Design the wheel that takes the drive from a 12-tooth pinion (module 0.3, shift +0.4) to an 11-tooth pinion (module 0.4) standing above the wheel. Heights are from the gearbox deck. The driving pinion is 9.6 mm away, with teeth from 1.35 to 3.35 mm. On the wheel's own axis stands a boss, 6.8 mm across up to 4.6 mm and 3.8 mm across up to 4.9 mm. The pinion to be driven has a spigot of 3.52 mm from 4.95 to 6.8 mm, where its teeth begin. Around the driving pinion's axis, a wheel of 8 mm radius ends at 1.35 mm, a gear of 3.7 mm radius begins at 3.4 mm, and a wheel of 7.6 mm radius begins at 7.2 mm. At stall 24 N act on the teeth and 0.18 N m leaves by the spigot. It runs in grease; 5,000 a year.

The drive comes in low and leaves high, with a boss in between, so the wheel becomes a hat: teeth on the brim, and a hollow crown over the boss.

The brim has 52 teeth, from 9.6 mm centres, with a shift of -0.4. It must lie between the gears at 1.35 and 3.4 mm, so I make it 1.5 mm thick, from 1.6 to 3.1 mm. At 24 N its roots see about 185 MPa, which most steels bear, but its flanks see about 1,100 MPa, which calls for hardened 42CrMo4.

The crown is 9.6 mm outside and 7.6 mm inside: 0.4 mm clear of the boss and 1.0 mm of wall. Its top is 1.8 mm thick, to give the 3.5 mm bore length to grip the spigot by 0.02 mm. The hollow ends at 5.0 mm, so the spigot, not the wheel, meets the boss.

It is turned from bar and hobbed. The crown lies 2.5 mm inside the tooth roots, so the hob passes over it. The bore is ground after hardening.

The model, in build123d:

```python
"""Second wheel. A hat: the teeth are its brim, and its crown covers the boss. z = 0 is the brim's underside, 1.6 mm above the deck."""

import math
from build123d import *

SIDES = (1, -1)
LEAD_IN = 0.3
WHEEL_2 = (0.3, 52, -0.4)
BACKLASH = {0.3: 0.02, 0.4: 0.008, 0.5: 0.008}  # off each tooth's thickness, by module; only that for 0.3 is used here
PRESS_LEAD = 0.15
WHEEL_2_T = 1.5
CROWN_D = 9.6
CROWN_BORE = 7.6
CROWN_H = 5.2
CROWN_T = 1.8
SPIGOT_2 = 3.5
UP = (Align.CENTER, Align.CENTER, Align.MIN)


def tan(degrees):
    return math.tan(math.radians(degrees))


def polar(r, degrees):
    return Vector(r, 0).rotate(Axis.Z, degrees)


def tip_d(gear):
    module, count, shift = gear
    return module * (count + 2 + 2 * shift)


def root_d(gear):
    return tip_d(gear) - 4.5 * gear[0]


def tooth_flank(gear, pressure=20):
    """Radius and half angle of an involute tooth, at the flank's foot, middle and tip."""
    module, count, shift = gear
    base = module * count / 2 * math.cos(math.radians(pressure))
    involute = lambda a: math.tan(a) - a
    half = (math.pi / 2 + 2 * shift * tan(pressure) - BACKLASH[module] / module) / count + involute(math.radians(pressure))
    foot, tip = max(base, root_d(gear) / 2 + 0.3 * module), tip_d(gear) / 2
    return [(r, math.degrees(half - involute(math.acos(base / r)))) for r in (foot, (foot + tip) / 2, tip)]


def teeth(gear):
    """A spur gear's outline, with a tooth on +x."""
    flank, root, step = tooth_flank(gear), root_d(gear) / 2, 360 / gear[1]
    (foot, foot_half), _, (tip, tip_half) = flank
    with BuildSketch() as outline:
        with BuildLine():
            for at in (k * step for k in range(gear[1])):
                for s in SIDES:
                    ThreePointArc(*(polar(r, at + s * half) for r, half in flank))
                ThreePointArc(polar(tip, at - tip_half), polar(tip, at), polar(tip, at + tip_half))
                ThreePointArc(polar(foot, at + foot_half), polar(root, at + step / 2), polar(foot, at + step - foot_half))
        make_face()
    return outline.sketch


def rounds(part, d):
    """The circular edges of that diameter, from the lowest up."""
    return part.edges().filter_by(GeomType.CIRCLE).filter_by(lambda e: abs(2 * e.radius - d) < 1e-4).sort_by(Axis.Z)


with BuildPart() as wheel:
    extrude(teeth(WHEEL_2), WHEEL_2_T, dir=(0, 0, 1))
    Cylinder(CROWN_D / 2, CROWN_H, align=UP)
    chamfer(rounds(wheel, CROWN_D)[-1], LEAD_IN)
    Cylinder(CROWN_BORE / 2, CROWN_H - CROWN_T, align=UP, mode=Mode.SUBTRACT)
    Cylinder(SPIGOT_2 / 2, CROWN_H, align=UP, mode=Mode.SUBTRACT)
    chamfer(rounds(wheel, SPIGOT_2)[-1], PRESS_LEAD)

result = wheel.part
```
